One slide carries each end of a gantry's bridge: up to 370 N of weight and 465 N of belt pull. Build 600 a year.

x from its middle, y from the axis' middle, z from the axis' underside.
- Two ball blocks at x ±72, y 16, tops at z 64, four M4 each on a 26 mm square. Grease nipples face outward at z 59, reaching x ±107. Rail top z 51.
- Bridge plate on top at z 76: M5 at x ±45, y −20 and 24; 9 mm centring sleeves at x ±20, y 0.
- Belt clamps under z 64, x ±75 to ±105, y −28.5 to −1.5. An M5 screw pulls each inward at y −15, z 58. From above, reach an M4 lock screw (±79, −23.5) and set screws (±90, −21.5 and −8.5); clamps shift 3 mm.
- Switch flag: M4 at x ±66 and ±78, y 16.
- Rubber stops on both ends, y 0 to 32, z 52 to 76, 400 N. A 9 mm gap in each at y 16, up to z 64, lets the grease gun in.

Milled from 6061, 220 long and 76 wide, the slide is a 12 mm plate with what the neighbours need hanging below it. The block screws are sunk 6.5 mm, which leaves 5.5 mm under their heads and keeps the top flat for the bridge.

Between the belt clamps a lug 144 long and 17 wide reaches down to z 52. Its ends hold the M5 tension threads, 17 mm deep, straight above the belt's middle. The bridge screws at y −20 also run into it and get 13 mm of thread.

At each end a 6 mm wall goes down to z 52, 1 mm above the rail, and backs the rubber stop. A 9 mm notch in it lets the grease nipple through. The lock screws sit in slots with 3 mm of travel each way, so the belt can be drawn taut before they're tightened, and slots over the set screws let a key in. Two M3 threads are in the outer flank.

CAD program (CadQuery, mm):

```python
"""X slide."""

import cadquery as cq

PITCH = {3: 0.5, 4: 0.7, 5: 0.8, 6: 1, 8: 1.25, 10: 1, 14: 1.5, 16: 1.5, 20: 1}  # fine from M10 up
CLEARANCE = {3: 3.4, 4: 4.5, 5: 5.5, 6: 6.6, 8: 8.8}
COUNTERBORE = {3: 6.2, 4: 7.8, 5: 9.2, 6: 11, 8: 14.5}
TAP_RUN_OUT = 3  # pitches of drilled hole under a blind thread


class SLEEVE:  # centring sleeve in H7 seats
    d = 9
    seat = 2.1


class RAIL_15:  # size 15 profile rail
    top = 28
    holes = 26


RAIL_SEAT = 36


class NIPPLE:  # funnel grease nipple DIN 3405 on a ball block, and the way for the gun's nozzle
    way = 9


class SLIDE:
    length = 220
    under = RAIL_SEAT + RAIL_15.top
    top = 76
    blocks = 72
    lug = 72
    end_wall = 6


class BELT_CLAMP:
    start = 75
    length = 30
    lock = 4
    lock_grip = 4.5
    travel = 3
    thread = 17


class X_CLAMP:
    top = SLIDE.under
    tension = 58
    lock = -8.5
    press = 6.5


class XA:
    rails = (16,)
    belt_at = -15
    clamp = X_CLAMP


class X_SLIDE:
    width = 76
    skirt = 60
    low = 52
    bevel = 4
    screws = 45
    rows = (-20, 24)
    sleeves = 20
    flank_holes = (39, 68)


class X_FLAG:
    screws = ((-78, 16), (-66, 16))


BOTH = (-1, 1)


def four(x, y):
    return [(i * x, j * y) for i in BOTH for j in BOTH]


def holes(face, points, d, depth):
    """Tools for holes into a face, given as a workplane that looks out of it."""
    return face.pushPoints(points).circle(d / 2).extrude(-depth)


def tapped(face, points, size, depth, through=False):
    thread = holes(face, points, size, depth)
    if through:
        return thread
    return thread.union(holes(face, points, round(size - PITCH[size], 1), depth + TAP_RUN_OUT * PITCH[size]))


def slots(face, points, length, width, depth):
    """Tools for round-ended slots, length over all."""
    return face.pushPoints(points).slot2D(length, width).extrude(-depth)


LOCK_SCREW_AT = BELT_CLAMP.start + BELT_CLAMP.lock
CLAMP_MIDDLE = BELT_CLAMP.start + BELT_CLAMP.length / 2
BLOCK_SINK = 6.5


def block_points(axis):
    return [(s * SLIDE.blocks + x, rail + y) for s in BOTH for rail in axis.rails for x, y in four(RAIL_15.holes / 2, RAIL_15.holes / 2)]


def slide_holes(body, axis):
    """The ball blocks' screws, the belt's tension threads, the slots that lock its clamps, and those over their set screws."""
    c, own = BELT_CLAMP, axis.clamp
    top = cq.Workplane("XY", origin=(0, 0, SLIDE.top))
    body = body.cut(holes(top, block_points(axis), CLEARANCE[4], SLIDE.top - SLIDE.under))
    body = body.cut(holes(top, block_points(axis), COUNTERBORE[4], BLOCK_SINK))

    lug_end = cq.Workplane("YZ", origin=(SLIDE.lug, 0, 0))
    tension = tapped(lug_end, [(axis.belt_at, own.tension)], 5, c.thread)
    body = body.cut(tension).cut(tension.mirror("YZ"))

    locks = [(s * LOCK_SCREW_AT, axis.belt_at + own.lock) for s in BOTH]
    for width, low in ((CLEARANCE[4], own.top), (COUNTERBORE[4], own.top + c.lock_grip)):
        body = body.cut(slots(top, locks, width + 2 * c.travel, width, SLIDE.top - low))
    presses = [(s * (CLAMP_MIDDLE + c.travel / 2), axis.belt_at + side * own.press) for s in BOTH for side in BOTH]
    return body.cut(slots(top, presses, CLEARANCE[4] + c.travel, CLEARANCE[4], SLIDE.top - own.top))


l, w, thick = SLIDE.length / 2, X_SLIDE.width / 2, SLIDE.top - SLIDE.under
drop = SLIDE.under - X_SLIDE.low

plate = (
    cq.Workplane("YZ", origin=(-l, 0, 0))
    .polyline([(-w, X_SLIDE.skirt), (-w + 4, X_SLIDE.skirt), (-w + 4, SLIDE.under), (w, SLIDE.under), (w, SLIDE.top - X_SLIDE.bevel),
               (w - X_SLIDE.bevel, SLIDE.top), (-w, SLIDE.top)])
    .close()
    .extrude(SLIDE.length)
)
lug = (
    cq.Workplane("XY", origin=(0, XA.belt_at - 10, X_SLIDE.low))
    .box(2 * SLIDE.lug, 17, drop, centered=(True, False, False))
    .edges("|Z")
    .fillet(2)
)
end_walls = (
    cq.Workplane("XY", origin=(0, 0, X_SLIDE.low))
    .pushPoints([(s * (l - SLIDE.end_wall / 2), w / 2) for s in BOTH])
    .rect(SLIDE.end_wall, w)
    .extrude(drop)
)
grease_way = (
    cq.Workplane("YZ", origin=(-l, 0, 0))
    .center(XA.rails[0], X_SLIDE.low + drop / 2)
    .rect(NIPPLE.way, drop)
    .extrude(SLIDE.length)
)
slide = plate.union(lug).union(end_walls.cut(grease_way))

flank = cq.Workplane("XZ", origin=(0, -w, 0))
top = cq.Workplane("XY", origin=(0, 0, SLIDE.top))
slide = (
    slide
    .cut(tapped(flank, [(s * X_SLIDE.flank_holes[0], X_SLIDE.flank_holes[1]) for s in BOTH], 3, 6))
    .cut(tapped(top, [(s * X_SLIDE.screws, X_SLIDE.rows[0]) for s in BOTH], 5, thick + 1))
    .cut(tapped(top, [(s * X_SLIDE.screws, X_SLIDE.rows[1]) for s in BOTH], 5, thick, through=True))
    .cut(tapped(top, [(s * x, y) for s in BOTH for x, y in X_FLAG.screws], 4, thick, through=True))
    .cut(holes(top, [(s * X_SLIDE.sleeves, 0) for s in BOTH], SLEEVE.d, SLEEVE.seat))
)

result = slide_holes(slide, XA)
```
